As a toy robot walks, a link pushes this part to swing an arm, and when a child forces the arm, it must click round harmlessly at about 0.26 N m. In mm inward from the ridged face of the arm's shaft, the datum, a 6.1 mm stub runs along the axis to a screw flange at 8.0; a spring, 8.2 across and 6.2 long when fitted, presses from that flange with 30 N. The face has twelve radial V ridges, 0.4 high, out to 4.6 mm radius. The link is 2.4 thick, from 5.2 to 7.6, and its 4.6 mm eye is centred 8.2 from the axis, midway between two ridges; it slides on from the inner side, where a fin on the torso's back, its face at 8.0, then keeps it on. Make 200,000 a year.

At the slipping torque the link pushes with 0.26 / 0.0082 = 32 N, so the lever can be small. Sliding matters more, at the clutch, the bore and the link, and acetal does all three.

The hub is 12 mm across and 5 mm long, 0.2 mm short of the link. Its outer face has twelve grooves that match the ridges. From the inner side a pocket takes the spring. The spring needs 6.2 mm of the 8.0 mm up to the flange, which fixes the floor between pocket and outer face at 1.8 mm, and leaves 1.4 mm under the grooves. A 6.3 mm bore lets the hub slide back on the stub as the clutch rides out.

A 4.4 mm stud, 2.4 mm long, carries the link's eye with a chamfered tip for pushing it on. Its bending stress is about 32 N × 1.4 mm / 8.1 mm³ = 5.5 MPa. A 1.8 mm hole through the stud keeps its wall even, so it moulds without sinks.

The model, in build123d:

```python
"""Shoulder lever. z runs outward from its inner face; the pin lies on x."""

import math
from build123d import *

WALL = 1.8
DRAFT = 1.0
BOSS_DRAFT = 0.6
GAP = 0.1
PILOT_D = 1.8
STUD_D = 4.4
CLUTCH_LIFT, CLUTCH_FLANK = 0.4, 50
LINK_T = 2.4
SHOULDER_NOTCHES, NOTCH_R = 12, 4.6
LEVER_R, LEVER_ANGLE, LEVER_HUB_D, LEVER_HUB, LEVER_T = 8.2, 225, 12, 5, 4.6
STUB_D = 6
ARM_SPRING = (8.2, 1, 6.2)  # across, wire, fitted length


def across(axis, at):
    """The sketch plane square to an axis, at that coordinate."""
    return {"x": Plane.YZ.offset(at), "y": Plane.XZ.offset(-at), "z": Plane.XY.offset(at)}[axis]


def point(axis, at, spot):
    return across(axis, at).from_local_coords(tuple(spot[:2]))


def both(half):
    """A symmetric outline from its right half, listed upward."""
    return [*half, *((-p[0], *p[1:]) for p in reversed(half))]


def polar(start, length, angle):
    return start[0] + length * math.cos(math.radians(angle)), start[1] + length * math.sin(math.radians(angle))


def strip(start, end, width):
    """The outline of a straight web between two spots."""
    angle = math.degrees(math.atan2(end[1] - start[1], end[0] - start[0]))
    return [polar(spot, width / 2, angle + turn) for spot, turn in ((start, -90), (end, -90), (end, 90), (start, 90))]


def rise(length, angle=DRAFT):
    return abs(length) * math.tan(math.radians(angle))


def corners(outline):
    """Each corner with its radius and the directions that arrive and leave."""
    spots = [Vector(p[0], p[1]) for p in outline]
    for k, p in enumerate(outline):
        yield spots[k], p[2] if len(p) > 2 else 0, (spots[k] - spots[k - 1]).normalized(), (spots[(k + 1) % len(spots)] - spots[k]).normalized()


def profile(axis, at, outline):
    """The outline as a face of lines and arcs."""
    bends = []
    for spot, radius, arrives, leaves in corners(outline):
        half = math.acos(min(arrives.dot(leaves), 1)) / 2
        run = radius * math.tan(half)
        bends.append((spot - arrives * run, spot + leaves * run, arrives))
    edges = []
    for (start, end, arrives), following in zip(bends, bends[1:] + bends[:1]):
        if (end - start).length > 1e-6:
            edges.append(Edge.make_tangent_arc(start, arrives, end))
        edges.append(Edge.make_line(end, following[0]))
    return across(axis, at) * Face(Wire(edges))


def slab(axis, start, end, outline, lean=0):
    """An outline extruded along an axis; its sides lean in from the start by the draft angle."""
    way = point(axis, end, (0, 0)) - point(axis, start, (0, 0))
    with BuildPart() as part:
        extrude(profile(axis, start, outline), amount=way.length, dir=way.normalized())
        if lean:
            sides = [f for f in part.faces() if abs(f.normal_at().dot(way.normalized())) < 0.5]
            draft(sides, Plane(point(axis, start, (0, 0)), z_dir=way), lean)
    return part.part.solid()


def rod(axis, start, end, spot, d, lean=0):
    """A boss, peg or hole along an axis, d across at its start."""
    way = point(axis, end, spot) - point(axis, start, spot)
    base = Plane(point(axis, start, spot), z_dir=way)
    return Solid.make_cone(d / 2, d / 2 - rise(way.length, lean), way.length, base) if lean else Solid.make_cylinder(d / 2, way.length, base)


def post(axis, tip, root, spot, d):
    """A drafted boss, d across at its tip."""
    return rod(axis, tip, root, spot, d, -BOSS_DRAFT)


def peg(axis, root, tip, spot, d, lean=0):
    """A peg or stud, d across at its root, with a chamfered tip."""
    neck = tip - math.copysign(0.4, tip - root)
    return rod(axis, root, neck, spot, d, lean) + rod(axis, neck, tip, spot, d - 2 * rise(neck - root, lean), 45)


def clutch_ridges(face, inner, outer, count, grow=0.0):
    """V ridges under a face, or, grown, their grooves; a spring holds them in until an overload makes them ride out."""
    crest = 0.12 + grow
    ridge = slab("x", inner - grow, outer + 5 * grow, both([(crest, face - CLUTCH_LIFT - grow), (crest + rise(CLUTCH_LIFT, 90 - CLUTCH_FLANK), face)]))
    return [Rot(0, 0, 360 * k / count) * ridge for k in range(count)]


def shoulder_clutch(face, grow=0.0):
    """Between the shoulder's shaft and its lever; it clicks round at about 0.26 N m, before a forced arm can harm the link."""
    return clutch_ridges(face, STUB_D / 2 - GAP, NOTCH_R, SHOULDER_NOTCHES, grow)


def lever_pocket(grow=0.0):
    return post("z", LEVER_HUB - WALL, 0, (0, 0), ARM_SPRING[0] + 4 * GAP + grow)


with BuildPart() as part:
    add([rod("z", 0, LEVER_HUB, (0, 0), LEVER_HUB_D, BOSS_DRAFT), slab("z", 0, LEVER_T, strip((0, 0), (LEVER_R, 0), 3.4), BOSS_DRAFT), rod("z", 0, LEVER_T, (LEVER_R, 0), STUD_D + 1.6, BOSS_DRAFT)])
    add(peg("z", 0, -LINK_T, (LEVER_R, 0), STUD_D))
    add([lever_pocket(), rod("z", 0, LEVER_HUB, (0, 0), STUB_D + 3 * GAP), rod("z", -LINK_T, LEVER_T, (LEVER_R, 0), PILOT_D, BOSS_DRAFT)], mode=Mode.SUBTRACT)
    add([Rot(0, 0, -LEVER_ANGLE) * groove for groove in shoulder_clutch(LEVER_HUB, 0.03)], mode=Mode.SUBTRACT)

result = part.part
```
